Both open ends of a robot's hollow aluminium arm need a closure that keeps fingers and dust out and finishes the arm neatly, 800 a year in all. The arm's end is 61 mm high; it is 125 mm wide at top and bottom and 134 mm across a flat band 14 mm high at mid-height, with 2 mm radii at its four outer corners. From the middle of that face, tapped M3 holes stand at ±57.5 mm across and ±25.5 mm up; the part carries no load but its screws and an occasional knock, and the screw heads should not stand proud.

This is a light cover with a shaped outline, needed in hundreds, so it is moulded in ABS. The wall is 2.5 mm and leans 2°, and nothing is undercut, so the mould needs no slides.

The rim follows the arm's outline and is 4 mm high at the flanks. From there the face crowns to 9 mm in the middle, which stiffens it and hides slight sink.

Each screw bears on a seat 3 mm thick in a solid corner block. An M3 head ends 6 mm above the arm, but the crown is only about 5.3 mm high there, so a small boss rises to 6.5 mm round each well and the head stays below it.

ABS creeps, so the screws take only 0.2 N m beyond the drag of their locking patch. That is about 330 N, or 23 MPa under the head.

The model, in build123d:

```python
"""Inner end cap."""

from functools import cache
from types import SimpleNamespace as Sizes
from build123d import *

CLEAR = {3: 3.4, 4: 4.5, 5: 5.5, 6: 6.6}
COUNTERBORE = {3: 6.5, 4: 8, 5: 10, 6: 11}


def both_sides(*points):
    return [(x, side * y) for x, y in points for side in (-1, 1)]


def corners(x, y):
    return both_sides((-x, y), (x, y))


INNER = Sizes(z=177, h=61, half=67, flat_half=62.5, band=14, back=-58, front=289, top=11, floor=11, void_half=38, web=8, side=6, ports=corners(57.5, 25.5))
OUTER = Sizes(z=250, h=50, half=55.5, flat_half=52, band=9, back=-54, front=333, top=8.5, floor=7, void_half=31, web=9, side=5, ports=corners(47.5, 20.5))
ARM_EDGE_R = 2
CAP_EDGE, CAP_CROWN, CAP_WALL, CAP_BOSS_D, CAP_BOSS_H, CAP_SEAT = 4, 5, 2.5, 9.4, 6.5, 3
CAP_INSIDE_R = 0.8  # where the crown meets the walls; a larger one would sink the face
UP, DOWN = (Align.CENTER, Align.CENTER, Align.MIN), (Align.CENTER, Align.CENTER, Align.MAX)


def outline(points, plane=Plane.XY, grow=0):
    """A closed sketch through (x, y) or (x, y, corner radius)."""
    with BuildSketch() as sketch:
        with BuildLine():
            Polyline(*[p[:2] for p in points], close=True)
        make_face()
        for p in points:
            if len(p) > 2 and p[2]:
                fillet(sketch.vertices().sort_by_distance((*p[:2], 0))[0], p[2])
        if grow:
            offset(amount=grow, kind=Kind.INTERSECTION)
    return plane * sketch.sketch


def over(z):
    return Plane.XY.offset(z)


def bore(plane, points, d, depth):
    with Locations(plane), Locations(*points):
        Cylinder(d / 2, depth, align=DOWN, mode=Mode.SUBTRACT)


def arm_outline(a):
    """Across an arm, about its middle: flat top and bottom, and flanks of three facets."""
    right = [(a.flat_half, -a.h / 2, ARM_EDGE_R), (a.half, -a.band / 2), (a.half, a.band / 2), (a.flat_half, a.h / 2, ARM_EDGE_R)]
    return right + [(-p[0], *p[1:]) for p in right[::-1]]


@cache
def cap_solids(name):
    """An end cap's outside and its room: a crowned shell with a screw boss at each corner."""
    a = {"inner": INNER, "outer": OUTER}[name]
    radius, high = (a.half ** 2 + CAP_CROWN ** 2) / (2 * CAP_CROWN), CAP_EDGE + CAP_CROWN
    solids = []
    for wall, start in ((0, 0), (CAP_WALL, -1)):
        with BuildPart() as shell:
            extrude(outline(arm_outline(a) if not wall else [p[:2] for p in arm_outline(a)], over(start), -wall), high + 2, dir=(0, 0, 1), taper=2)
            if wall:  # the crown's underside, with its rounded corners along top and bottom
                side, roof, crown = a.h / 2 - wall - 0.3, high - wall, Axis((0, 0, high - radius), (0, 1, 0))
                section = outline([(-side - 0.4, roof - 12), (side + 0.4, roof - 12), (side, roof, CAP_INSIDE_R), (-side, roof, CAP_INSIDE_R)], Plane.YZ)
                revolve(section.rotate(crown, -15), crown, 30, mode=Mode.INTERSECT)
            else:
                with Locations((0, 0, high - radius)):
                    Cylinder(radius, 2 * a.h, rotation=(90, 0, 0), mode=Mode.INTERSECT)
            with Locations(*a.ports):
                if wall:
                    Box(CAP_BOSS_D + 2, CAP_BOSS_D + 1, 2 * high, mode=Mode.SUBTRACT)
                else:
                    Cone(CAP_BOSS_D / 2 - 0.3, CAP_BOSS_D / 2 - 0.6, CAP_BOSS_H, align=UP)
            if not wall:
                with Locations(*[(x, y, CAP_SEAT) for x, y in a.ports]):
                    Cone(COUNTERBORE[3] / 2 - 0.2, COUNTERBORE[3] / 2, high, align=UP, mode=Mode.SUBTRACT)
        solids.append(shell.part)
    return solids


name = "inner"
a = INNER

outside, room = cap_solids(name)
with BuildPart() as cap:
    add(outside)
    add(room, mode=Mode.SUBTRACT)
    bore(over(CAP_SEAT), a.ports, CLEAR[3], CAP_SEAT)

result = cap.part
```
